Design the piece that holds the motor's stator inside a robot joint and backs up its strain wave gear. Fifteen are needed a year.

Heights count from the circular spline's rear face, negative towards the motor.
- Stator: 50 mm outside, from -14 to -4; its windings stand out 3 mm at both ends. The air gap is 0.5 mm.
- Rotor's rear bearing: 26 mm outside, from -23.5 to -18.5. The brake centres on its last 2 mm and seats at -21.5.
- Brake and encoder: M2.5 screws on a 46 mm circle, at 210° and 330°, and at 72° and 108°.
- Motor leads: a 5 mm bush, 21.8 mm from the axis, at 20°.
- A 70 mm bore centres this part from -3 to 0.
- The gear's flexspline is 51 mm outside. Its open rim turns at 0 and must run clear of this part.
- Twelve M3 screws on a 62 mm circle come through the spline. Their clamping must hold 64 N m by friction.
- Room: 57 mm across below -7.

The rotor runs with 0.5 mm of air, so stator, bearing and gear must share an axis. The part is therefore turned, with the stator's bore and the 69.98 mm pilot cut in one chucking.

Holding 64 N m needs 64 / (12 x 0.15 x 0.031 m) = 1,150 N from each M3 screw. The threads are cut right here, in a flange 6 mm thick. I use 7075 because it holds small threads well and is light.

Behind the flange the body narrows to 55 mm to enter the ball, which leaves a wall of 2.5 mm round the stator. A shoulder stops the stator, and the floor lies 0.5 mm behind its windings. The floor is 4 mm thick, enough to tap for the M2.5 screws.

The bearing's seat is 3 mm long and ends at a 1 mm lip. The last 2 mm of the bearing stand out for the brake. The hole for the leads is countersunk at the back, where the bush goes in.

The flexspline's rim reaches 25.5 mm from the axis. With a plain bore the front face would begin at 25.32 mm, at the same height, and the rim would rub on it. The mouth of the stator's bore therefore has a recess 53 mm across and 1 mm deep, which leaves 1 mm of air behind the rim.

CAD program (build123d, mm):

```python
"""Large motor carrier. z runs from the joint's centre toward the gear; the circular spline's rear face, the brief's zero, lies at z = 49.5."""

import math
from collections import namedtuple
from types import SimpleNamespace as Sizes
from build123d import *

SNUG = 0.01
TIGHT = 0.02
EDGE = 0.3
PITCH = {2: 0.4, 2.5: 0.45, 3: 0.5, 4: 0.7, 5: 0.8, 6: 1, 8: 1.25, 12: 1, 30: 1.5}
DRILL_POINT = 140
LARGE_SIZES = dict(
    name="Large", ratio=160, rated=35, peak=64, phases=("AWG22", 1.2, 4), ball_d=150, hollow_r=41, board_z=15,
    seat_z=61, body_d=73, spline_d=70, flange_d=86, flange_pcd=79, ring_t=1.5, cap_t=4.5, neck_d=71, screw=3, cap_screw_l=12,
    bearing=(50, 66, 8), bearing_z=65, seal=(55, 63, 4), face_z=79,
    pilot_d=30, link_pcd=41, link_screw=5, link_grip=8, dowel=(4, 10), tie_pcd=54,
    gear_z=49.5, spline_w=6, spline_pcd=62, spline_screws=12, spline_screw_l=16, cup_d=51, ring_bore=54, disc_d=53, disc_t=3,
    boss=(16, 32, 3), boss_pcd=24, boss_screws=9, boss_screw=(4, 12), wave_bore=20, wave_pcd=26, wave_t=4.5, wave_screw=(3, 8),
    stator=(35, 50, 10), stator_z=35.5, rotor_bore=20, carrier_d=55, carrier_z=28, lead_d=5,
    rear_bearing=(17, 26, 5), front_bearing=(12, 18, 4), shaft_flange_d=33, tube_bore=10, tube_z=11,
    brake_d=40, brake_z=21, brake_pcd=46, brake_screw=2.5, armature_d=36, reader_screw_l=16, ring_d=26, ring_w=3)
LARGE = Sizes(**LARGE_SIZES)
SMALL = Sizes(
    name="Small", ratio=100, rated=7, peak=19, phases=("AWG22", 1.2, 1.5), ball_d=115, hollow_r=33, board_z=10,
    seat_z=47, body_d=52, spline_d=50, flange_d=63, flange_pcd=57, ring_t=2.5, cap_t=3, neck_d=48, screw=2.5, cap_screw_l=10,
    bearing=(30, 41, 5), bearing_z=52, seal=(34, 42, 3), face_z=62,
    pilot_d=16, link_pcd=24, link_screw=3, link_grip=5, dowel=(2.5, 6), tie_pcd=40,
    gear_z=39.5, spline_w=4.5, spline_pcd=44, spline_screws=6, spline_screw_l=12, cup_d=35.5, ring_bore=37, disc_d=34, disc_t=2.5,
    boss=(11, 23, 2), boss_pcd=17, boss_screws=6, boss_screw=(3, 8), wave_bore=14, wave_pcd=19, wave_t=3, wave_screw=(2, 6),
    stator=(26, 38, 7), stator_z=29, rotor_bore=15, carrier_d=41, carrier_z=22, lead_d=4,
    rear_bearing=(12, 21, 5), front_bearing=(8, 12, 3.5), shaft_flange_d=24, tube_bore=6.4, tube_z=9,
    brake_d=30, brake_z=16.5, brake_pcd=34, brake_screw=2, armature_d=27, reader_screw_l=12, ring_d=22, ring_w=2.5)
HEAVY = Sizes(**LARGE_SIZES | dict(
    name="Shoulder", rated=70, peak=90, phases=("AWG20", 1.5, 6),
    seat_z=55.5, body_d=88, spline_d=85, flange_d=100, flange_pcd=94, ring_t=6, cap_t=4, neck_d=80, cap_screw_l=16,
    bearing=(60, 76, 8), bearing_z=66, seal=(65, 73, 4), face_z=80, link_grip=7,
    gear_z=47.5, spline_w=7, spline_pcd=75, cup_d=63.5, ring_bore=67, disc_d=63,
    boss=(20, 40, 3), boss_pcd=30, boss_screw=(5, 12), wave_bore=24, wave_pcd=30,
    stator=(52, 68, 8), rotor_bore=36, shaft_flange_d=42, bell_d=73, bell_z=30.5, rooms=((62, 26), (75, 30))))
LARGE.kin, SMALL.kin, HEAVY.kin = LARGE, SMALL, LARGE  # the size whose brake, encoders and rotor bearings it uses
WINDING_H = 3
DISC_LIP = 1.5
PILOT_H = 2.5
NOSE_H = 2
BRAKE_FLANGE_T = 1.5
STATOR_STEP = 0.7
RIM_GAP = 1  # round and behind the flexspline's turning rim
BRAKE_ANGLES = (210, 330)
READER_ANGLES = (72, 108)
LEAD_ANGLE = 20
COVER_WALL = 2
COVER_PLAY = 0.15
for s in (LARGE, SMALL, HEAVY):
    s.ring_top = s.seat_z + s.ring_t
    s.bearing_top = s.bearing_z + s.bearing[2]
    s.cup_top = s.bearing_z - DISC_LIP
    s.disc_top = s.cup_top + s.disc_t
    s.boss_z = s.cup_top - s.boss[2]
    s.stator_top = s.stator_z + s.stator[2]
    s.floor_z = s.stator_z - WINDING_H - 0.5
    s.rear_z = s.floor_z - 1 - s.rear_bearing[2]
    s.front_z = s.gear_z + NOSE_H - s.front_bearing[2]
    s.tube_d = s.front_bearing[0] - SNUG / 2
    s.tail_z = s.tube_z + s.ring_w
    s.brake_seat = s.carrier_z - BRAKE_FLANGE_T
    s.reader_z = s.floor_z - s.reader_screw_l
    s.head_z = s.ring_top - s.screw - EDGE
    s.lead_r = (s.kin.stator[1] - s.lead_d) / 2 - STATOR_STEP
    s.liner_z = (s.tube_z + s.kin.face_z + PILOT_H - 1) / 2
    s.spigot_r = s.ball_d / 2 - COVER_WALL - COVER_PLAY
UP = (Align.CENTER, Align.CENTER, Align.MIN)
Z = Vector(0, 0, 1)
Holes = namedtuple("Holes", "mouths along d depth kind blind head sink", defaults=("drill", False, None, 0))


def polar(r, angle, z=0):
    return Vector(r * math.cos(math.radians(angle)), r * math.sin(math.radians(angle)), z)


def bolt_circle(pcd, count, z, start=0):
    return [polar(pcd / 2, start + 360 * k / count, z) for k in range(count)]


def head_depth(holes):
    return holes.head[1] if holes.head else 0


def pilot_drill(holes):
    """Diameter and full depth of the drill that comes before a tap or reamer."""
    less, deeper = (PITCH[holes.d], 2 * PITCH[holes.d]) if holes.kind == "tap" else (0.2, 0.6) if holes.kind == "ream" else (0, 0)
    return holes.d - less, holes.depth + deeper * holes.blind


def drill(*patterns):
    """Cuts patterns of holes in the part that is being built."""
    for holes in patterns:
        d, depth = pilot_drill(holes)
        with Locations(*[Plane(mouth, z_dir=holes.along) for mouth in holes.mouths]):
            Cylinder(holes.d / 2, holes.depth, align=UP, mode=Mode.SUBTRACT)
            if holes.blind:
                Cylinder(d / 2, depth, align=UP, mode=Mode.SUBTRACT)
                with Locations((0, 0, depth)):
                    Cone(d / 2, 0, d / 2 / math.tan(math.radians(DRILL_POINT / 2)), align=UP, mode=Mode.SUBTRACT)
            if holes.head:
                Cylinder(holes.head[0] / 2, holes.head[1], align=UP, mode=Mode.SUBTRACT)
            if holes.sink:
                with Locations((0, 0, head_depth(holes))):
                    Cone(holes.sink / 2, holes.d / 2, (holes.sink - holes.d) / 2, align=UP, mode=Mode.SUBTRACT)


def contour(*points):
    """A closed outline from corners (u, v, chamfer, radius of the arc that ends there), as points (u, v, radius)."""
    points, out = [(*p, 0, 0)[:4] for p in points], []
    for before, (u, v, size, arc), after in zip(points[-1:] + points, points, points[1:] + points[:1]):
        for other in (before, after) if size else (None,):
            step = size / math.dist(other[:2], (u, v)) if size else 0
            out.append((u + step * (other[0] - u), v + step * (other[1] - v), 0) if size else (u, v, arc))
    return out


def outline(points, plane=Plane.XZ):
    """The sketch inside a contour; on the XZ plane it is the half section of a turned piece."""
    with BuildSketch(plane) as sketch:
        with BuildLine():
            for a, b in zip(points, points[1:] + points[:1]):
                RadiusArc(a[:2], b[:2], b[2]) if b[2] else Line(a[:2], b[:2])
        make_face()
    return sketch.sketch


def motor_carrier_profile(s):
    bearing, stator, flange_z = (s.rear_bearing[1] - TIGHT / 2) / 2, s.stator[1] / 2 + TIGHT, s.gear_z - s.spline_w
    body, neck = (s.spline_d - TIGHT) / 2, s.carrier_d / 2
    wall = [(neck, s.bell_z), (s.bell_d / 2, s.bell_z, 0.5), (s.bell_d / 2, flange_z)] if s is HEAVY else [(neck, flange_z)]
    rim, recess_z = s.cup_d / 2 + RIM_GAP, s.gear_z - RIM_GAP
    mouth = [(rim, s.gear_z, EDGE), (rim, recess_z), (stator, recess_z, EDGE)] if rim > stator else [(stator, s.gear_z, EDGE)]
    return contour((bearing, s.carrier_z, EDGE), (neck, s.carrier_z, 0.5), *wall, (body, flange_z, 0.5),
                   (body, s.gear_z, EDGE), *mouth, (stator, s.stator_z), (stator - STATOR_STEP, s.stator_z), (stator - STATOR_STEP, s.floor_z),
                   (bearing - 1.2, s.floor_z), (bearing - 1.2, s.floor_z - 1), (bearing, s.floor_z - 1))


def brake_screws(s, angles, z):
    return [polar(s.brake_pcd / 2, angle, z) for angle in angles]


def motor_carrier_holes(s):
    wall = s.floor_z - s.carrier_z
    return [Holes(bolt_circle(s.spline_pcd, s.spline_screws, s.gear_z), -Z, s.screw, s.spline_w, "tap"),
            Holes(brake_screws(s, BRAKE_ANGLES + READER_ANGLES, s.carrier_z), Z, s.brake_screw, wall, "tap"),
            Holes([polar(s.lead_r, LEAD_ANGLE, s.carrier_z)], Z, s.lead_d, wall, sink=s.lead_d + 1)]


s = LARGE

with BuildPart() as carrier:
    revolve(outline(motor_carrier_profile(s)), Axis.Z)
    drill(*motor_carrier_holes(s))

result = carrier.part
```
